A robot's head turns on this part, 60 degrees to each side, while a bundle of leads passes through its middle; the bundle and its plugs are given an 18 mm bore. From the lower face of the lower bearing (z 0, upward), two 25 x 37 x 7 bearings with 28.8 mm inner rings start at z 0 and 33, a gear with a 30 mm bore stands on z 45 and is 18 high, with an M4 set screw at z 58, and a ring magnet with a 22 mm bore fills z -7.5 to -3.5. The head's nylon support sits on the top at z 124, within a 30 mm diameter. A 10 N push at the crown, 352 mm up, bends the neck, and the gear, which also meets the end stops, brings up to 3.2 N m; 20 a year.

It is a tube with stepped seats, so it is turned from 6061-T6, 131.5 mm long with an 18 mm bore.

- Both bearings sit on 25.01 mm. The upper one meets a 28.5 mm shoulder, which touches only its inner ring; a circlip groove closes the stack below.
- A 33 mm collar carries the gear at z 45. Above it the tube is 29.97 mm, a slip fit for the gear.
- The gear's set screw stands in a 4.2 mm pocket and drives as a pin, so the torque does not rest on friction. The pocket leaves 3 mm of wall.
- A 21.94 mm spigot takes the magnet.
- The top wall is 6 mm thick. On its 24 mm mid-circle are three M3 threads and two reamed holes for 3 mm dowels. At 3.2 N m each dowel sees 133 N.

The push gives 10 x 0.316 = 3.2 N m at the upper bearing, or 3 MPa in the 25 x 18 section.

The model, in build123d:

```python
"""Neck shaft. Its lower end lies on z = 0."""

import math
from build123d import *

PITCH = {2: 0.4, 2.5: 0.45, 3: 0.5, 4: 0.7, 5: 0.8, 6: 1, 8: 1.25, 22: 1}
TAP_DRILL = {2: 1.6, 3: 2.5, 4: 3.3, 5: 4.2, 6: 5, 8: 6.8}
LEAD = 0.5  # lead-in chamfers
SLIP = 0.03
SHAFT_PRESS = 0.01
PIN_PRESS = 0.03
M3_THREAD = 8
NECK_BEARING = (25, 28.8, 37, 7)
YAW_BEARING = (100, 116, 8)
MAGNET = (22, 32, 4)  # ring magnet of the angle sensors: bore, outside, height
DOWEL_D = 3
YAW_BEARING_Z = 108
YAW_TOP = YAW_BEARING_Z + YAW_BEARING[2]
OUTER_RING_T = 5
LOWER_DECK_Z = YAW_TOP + OUTER_RING_T
LOWER_DECK_T = 3
FRAME_POST_L = 170
MIDDLE_DECK_Z = LOWER_DECK_Z + LOWER_DECK_T + FRAME_POST_L
MIDDLE_DECK_T = 2
TOP_DECK_Z = MIDDLE_DECK_Z + MIDDLE_DECK_T + FRAME_POST_L
HOUSING_L = 38
HOUSING_PILOT = (42, 2)
NECK_D, NECK_BORE, NECK_COLLAR, NECK_Z, NECK_TOP, NECK_PCD = 30, 18, 33, 420.5, 552, 24
NECK_GROOVE = (23.9, 1.3)  # DIN 471 25 x 1.2
NECK_DOWEL_L = 10
GEAR_Z = 473
GEAR_W = 8
GEAR_HUB = (44, 10)
NECK_POCKET_D, NECK_POCKET_R = 4.2, 12  # the gear's set screw stands in this pocket as a driving pin
UP, DOWN = (Align.CENTER, Align.CENTER, Align.MIN), (Align.CENTER, Align.CENTER, Align.MAX)
CUT = Mode.SUBTRACT


def polar(radius, degrees):
    return radius * math.cos(math.radians(degrees)), radius * math.sin(math.radians(degrees))


def radial(degrees, radius, z):
    """A place whose z points outward from the upright axis, and whose y points up."""
    return Rot(0, 0, degrees) * Location(Plane.YZ.offset(radius)) * Pos(0, z, 0)


def turned(profile):
    """A round body from its (radius, z) corners."""
    with BuildPart() as body:
        with BuildSketch(Plane.XZ):
            Polygon(*profile, align=None)
        revolve(axis=Axis.Z)
    return body.part


def circle_of(diameter, count, start=0):
    return [polar(diameter / 2, start + k * 360 / count) for k in range(count)]


def drill_depth(d, thread):
    return round(thread + 2 * PITCH[d] + 0.5, 1)


def tapped(d, thread):
    """A blind tapped hole down from z = 0, with the drilled hole and point under it."""
    core, depth = TAP_DRILL[d] / 2, drill_depth(d, thread)
    return turned([(0, 0), (d / 2, 0), (d / 2, -thread), (core, -thread), (core, -depth), (0, -depth - 0.6 * core)])


NECK_BEARING_Z = (TOP_DECK_Z - HOUSING_L, TOP_DECK_Z + HOUSING_PILOT[1] - NECK_BEARING[3])
NECK_SCREWS, NECK_DOWELS = circle_of(NECK_PCD, 3), circle_of(NECK_PCD, 2, 90)
GEAR_SCREW_Z = GEAR_W + GEAR_HUB[1] / 2

bore, spigot, seat, tube, top = NECK_BORE / 2, MAGNET[0] / 2 - SLIP, (NECK_BEARING[0] + SHAFT_PRESS) / 2, (NECK_D - SLIP) / 2, NECK_TOP - NECK_Z
low, high, gear = NECK_BEARING_Z[0] - NECK_Z, NECK_BEARING_Z[1] + NECK_BEARING[3] - NECK_Z, GEAR_Z - NECK_Z
groove, shoulder = NECK_GROOVE[0] / 2, NECK_BEARING[1] / 2 - 0.15
with BuildPart() as shaft:
    add(turned([(bore, LEAD), (bore + LEAD, 0), (spigot - LEAD, 0), (spigot, LEAD), (spigot, MAGNET[2]), (seat - LEAD, MAGNET[2]), (seat, MAGNET[2] + LEAD), (seat, low - NECK_GROOVE[1]),
                (groove, low - NECK_GROOVE[1]), (groove, low), (seat, low), (seat, high), (shoulder, high), (shoulder, high + 2), (NECK_COLLAR / 2, high + 2), (NECK_COLLAR / 2, gear), (tube, gear),
                (tube, top - LEAD), (tube - LEAD, top), (bore, top)]))
    with Locations(radial(-90, NECK_POCKET_R, gear + GEAR_SCREW_Z)):
        Cylinder(NECK_POCKET_D / 2, tube, align=UP, mode=CUT)
    with Locations(*[(*at, top) for at in NECK_SCREWS]):
        add(tapped(3, M3_THREAD), mode=CUT)
    with Locations(*[(*at, top) for at in NECK_DOWELS]):
        Cylinder((DOWEL_D - PIN_PRESS) / 2, NECK_DOWEL_L / 2 + 1, align=DOWN, mode=CUT)

result = shaft.part
```
